An axial impeller on top of a pool robot's motor box needs a duct round it, and fingers must be kept out when someone reaches in from the side with the filter removed. From the box's top on the impeller's axis, the impeller is 72 mm across and runs from 20 to 39 mm up; four round feet of 8 mm, with pilot holes for 3.5 mm screws, end 11 mm up at x and y ±32.5; and an outlet with a bore of about 80.6 mm begins 46 mm up. Water comes in from all sides below the impeller at 16 m³/h or more, the shaft turns at 2,800 rpm, and 8,000 ducts are needed a year.

Water that leaks back past the blade tips is lost flow, so the bore follows the impeller closely. It is 75 mm at the top and opens slightly downwards with its draft, which leaves 1.6 to 1.8 mm round the blades. A flared mouth, 16 mm above the box, leads the water in.

The upper rim, 80.3 mm across, reaches 4 mm into the outlet with under 0.2 mm of gap, so little water returns into the hull there.

Twenty-eight ribs hang from the lower edge, seven between each two legs. Sixteen thin pins, in groups of four with about 10 mm open between them, would not keep fingers out: through a gap over 10 mm wide, ISO 13857 reckons with a reach of 80 mm or more, and the nearest blade edge is only some 10 mm away. Pins of 2.1 mm would also be too weak. A push of 5 N at a pin's end, 13 mm down, makes 65 N mm and over 70 MPa at its root, and ABS yields at about 45 MPa. The ribs stand 11.2° apart, 2 mm thick and 5 mm deep, from 39.1 mm radius outwards, just outside the mouth's edge, and are carried 10 mm up the ring's outside. They leave under 6 mm open, which the standard allows from 10 mm away; the blades' swept edge stays 10.6 mm from the mouth's edge. 5 N sideways at a rib's end makes about 20 MPa. The ribs stop 3 mm short of the box. In all some 29 cm² stays open to the water, so 16 m³/h comes in at about 1.5 m/s.

Four legs sit over the feet in shallow sockets, which centre the ring. Their screws go down 8 mm wells from above. Everything draws along the axis, so ABS is moulded in a plain two-part tool, parted at the flared mouth. The ribs start outside the flare; the tops of the thin pins would stand 0.3 mm out of it, a small undercut. Near their tops the legs alone would part from the ring by up to 0.05 mm, a slit too thin for any steel. A web 8 mm wide between ring and leg, up to the leg's top, fills it and leaves the steel beside it over 1 mm thick. Beside a web of 4 mm that steel would be 0.3 mm thick or less.

CAD program (CadQuery, mm):

```python
"""Shroud. Z runs up the impeller's axis; the box's top lies at z = 220, not at zero."""

from math import radians, tan
import cadquery as cq

FINE_DRAFT = 0.6
MEDIUM_CLEAR = 3.9
MEDIUM_BOSS = 7.5
BOX_TOP = 220
SHROUD_BORE, SHROUD_FROM, SHROUD_TO, LEG_FOOT, LEG_TOP, LEG_D = 75, BOX_TOP + 16, BOX_TOP + 50, BOX_TOP + 11, BOX_TOP + 44, 12
LEG_SEAT = LEG_FOOT + 2.6
LEGS = [(a * 32.5, b * 32.5) for a in (-1, 1) for b in (-1, 1)]


def lean(height, angle=FINE_DRAFT):
    """How far a drafted wall runs in over a height."""
    return height * tan(radians(angle))


def rib(x, width, length, z0, z1):
    """Ribs or webs, width by length at z0 and narrowing toward z1."""
    less = 2 * lean(abs(z1 - z0))
    return (
        cq.Workplane("XY", origin=(x, 0, z0))
        .rect(width, length)
        .workplane(offset=z1 - z0)
        .rect(width - less, length - less)
        .loft(ruled=True)
    )


def post(places, d, z0, z1):
    """Round bosses, pins or holes, d across at z0 and narrowing toward z1."""
    height = abs(z1 - z0)
    cone = cq.Solid.makeCone(d / 2, d / 2 - lean(height), height, cq.Vector(0, 0, z0), cq.Vector(0, 0, z1 - z0))
    return cq.Workplane("XY").pushPoints(places).eachpoint(lambda loc: cone.moved(loc))


def hole(places, d, z0, z1):
    return cq.Workplane("XY", origin=(0, 0, z0)).pushPoints(places).circle(d / 2).extrude(z1 - z0)


def turned(*points):
    """A body of revolution about Z through points (radius, z)."""
    return cq.Workplane("XZ").polyline(points).close().revolve(360, (0, 0, 0), (0, 1, 0))


def around(body, angles):
    """Copies of a body, turned about Z."""
    return cq.Workplane("XY").newObject([body.val().rotate((0, 0, 0), (0, 0, 1), a) for a in angles])


bore, run = SHROUD_BORE / 2, lean(SHROUD_TO - SHROUD_FROM)
# one rib of the finger guard, with draft both ways from the tool's parting
guard = rib(bore + 4.1, 5, 2, SHROUD_FROM, SHROUD_FROM + 10).union(rib(bore + 4.1, 5, 2, SHROUD_FROM, BOX_TOP + 3))
# it fills the slit between the ring and a leg
web = rib(bore + 3.7, 4, 8, SHROUD_FROM, LEG_TOP)

shroud = (
    post([(0, 0)], SHROUD_BORE + 6, SHROUD_FROM, SHROUD_TO)
    .union(post(LEGS, LEG_D, SHROUD_FROM, LEG_TOP))
    .union(post(LEGS, LEG_D, SHROUD_FROM, LEG_FOOT - 2))
    .union(around(web, [90 * k + 45 for k in range(4)]))
    .cut(turned((0, SHROUD_FROM - 0.01), (bore + 1.5, SHROUD_FROM - 0.01), (bore + run, SHROUD_FROM + 3), (bore, SHROUD_TO), (0, SHROUD_TO)))
    .union(around(guard, [90 * k + 11.2 * n for k in range(4) for n in range(-3, 4)]))  # under 6 mm open between ribs
    .cut(post(LEGS, 8, LEG_TOP + 1, LEG_SEAT))
    .cut(hole(LEGS, MEDIUM_BOSS + 0.7, LEG_FOOT - 3, LEG_FOOT))
    .cut(hole(LEGS, MEDIUM_CLEAR, LEG_FOOT - 1, LEG_FOOT + 4))
)

result = shroud
```
